- Purpose: joins a floor robot's squeegee bar to its towing arm, and lets the bar roll 2° each way, no further.
- Datum: bar's top, below the middle of the bearing block; y rearward, z up, mm.
- Bearing block on the arm: 30 wide, 20 long, z 7 to 23. An 8 mm pin runs through it along y, at z = 15, in bushes whose flanges, 15 in diameter, stand out 1 at each end.
- Arm: 68 wide under the block, top face at z = 7; it ends at y = 10.
- Bar: flat top from y = 21. Two hand knobs with M6 studs enter it at (±45, 36). A 32 mm suction pipe stands up from it at y = 41.
- Load: 90 N of drag at the blades' edge, 28 below the datum.
- Dirty water and detergent; the bar comes off by hand.
- One per robot, 150 a year.

A single strip of 3 mm stainless sheet can be both the foot on the bar and the hook over the block, so nothing is welded in the wet. The hook's legs are 22.5 mm apart, which leaves 0.5 mm of end play over the bush flanges. Both are reamed in line after bending, since the bends would spoil holes made before.

The hook is 36 mm wide. Its front leg ends 0.6 mm above the arm, and 18 mm × sin 2° is also 0.6 mm, so its corners land on the arm at 2° of roll. No separate stop is needed. The hook's roof clears the block by 3 mm.

With only 1 mm there, the hook would not go over the flanges. Its bends, of 3 mm inside radius, would begin 6 mm above the pin's axis, and the flanges reach 7.5 mm: there the hook would have 21.7 mm inside, against 22 mm over the flanges. At 2° of roll the block's top corners would also foul the bends, by up to 0.2 mm. With 3 mm, the bends begin 8 mm above the axis, over the flanges, and the corners clear them by 0.9 mm at 2°.

Drag bends the rear leg at the pin hole: 90 N × 43 mm = 3.9 N·m in 28 × 3 mm, or 92 MPa.

The foot spreads to 118 mm for the knobs, with 6.6 mm holes, and has a 33 mm hole round the pipe. Tumbling takes off the sharp edges.

The model, in CadQuery:

```python
"""Bar yoke. Its foot lies on the bar, at z = 0, and its hook goes over the roll block. The corners of its front leg stop on the draw arm.
The brief's datum lies at y = 190 here; x and z are the same."""

import math
import cadquery as cq

CLEAR = {3: 3.4, 4: 4.5, 5: 5.5, 6: 6.6, 10: 11}  # clearance holes of metric screws
ARM_W = 20
CLEVIS_T = 3
CLEVIS_IN = 22.5
PIN_D = 8
BAR_Z = 46
BAR_T = 12
BAR_TOP = BAR_Z + BAR_T
DRAW_T = 4
DRAW_W = 36
KNOB_AT = (45, 226)
ROLL = 2
ROLL_Y = 190
ROLL_BLOCK = (30, ARM_W, 16)
DRAW_Z = BAR_TOP + CLEVIS_T
DRAW_TOP = DRAW_Z + DRAW_T
ROLL_Z = DRAW_TOP + ROLL_BLOCK[2] / 2
SUCTION_Y = 231
SUCTION_D = 32
SIDES = (1, -1)


def sin(a):
    return math.sin(math.radians(a))


def cos(a):
    return math.cos(math.radians(a))


CLEVIS_GRIP = CLEVIS_IN + 2 * CLEVIS_T

t, w, pin = CLEVIS_T, DRAW_W / 2, ROLL_Z - BAR_TOP
front, rear = [ROLL_Y - s * (CLEVIS_IN + t) / 2 for s in SIDES]
# The roof clears the block by 3, so that its bends begin above the bushes' flanges
top, toe, foot = pin + ROLL_BLOCK[2] / 2 + 3 + t / 2, pin - (ROLL_BLOCK[2] / 2 - w * sin(ROLL)) / cos(ROLL), rear + 2.5 * t
side = [(KNOB_AT[0] + 14, foot), (KNOB_AT[0] + 14, KNOB_AT[1] + 12), (w, SUCTION_Y + SUCTION_D / 2 + 8)]

plate = (
    cq.Workplane("XY")
    .polyline(side + [(-a, b) for a, b in side[::-1]])
    .close()
    .extrude(t)
    .edges("|Z")
    .fillet(8)
)

# The bent sheet has the inside radius t and the outside radius 2 * t
hook = (
    cq.Workplane("YZ")
    .moveTo(front - t / 2, toe)
    .lineTo(front - t / 2, top - 1.5 * t)
    .tangentArcPoint((2 * t, 2 * t))
    .lineTo(rear - 1.5 * t, top + t / 2)
    .tangentArcPoint((2 * t, -2 * t))
    .lineTo(rear + t / 2, 2 * t)
    .tangentArcPoint((t, -t))
    .lineTo(foot + t, t)
    .lineTo(foot + t, 0)
    .lineTo(rear + 1.5 * t, 0)
    .tangentArcPoint((-2 * t, 2 * t))
    .lineTo(rear - t / 2, top - 1.5 * t)
    .tangentArcPoint((-t, t))
    .lineTo(front + 1.5 * t, top - t / 2)
    .tangentArcPoint((-t, -t))
    .lineTo(front + t / 2, toe)
    .close()
    .extrude(w, both=True)
)

pin_hole = cq.Workplane("XZ", origin=(0, front - t, pin)).circle(PIN_D / 2).extrude(-(CLEVIS_GRIP + t))
knob_holes = (
    cq.Workplane("XY")
    .pushPoints([(s * KNOB_AT[0], KNOB_AT[1]) for s in SIDES])
    .circle(CLEAR[6] / 2)
    .extrude(t)
)
suction_hole = cq.Workplane("XY").center(0, SUCTION_Y).circle((SUCTION_D + 1) / 2).extrude(t)

result = plate.union(hook).cut(pin_hole).cut(knob_holes).cut(suction_hole)
```
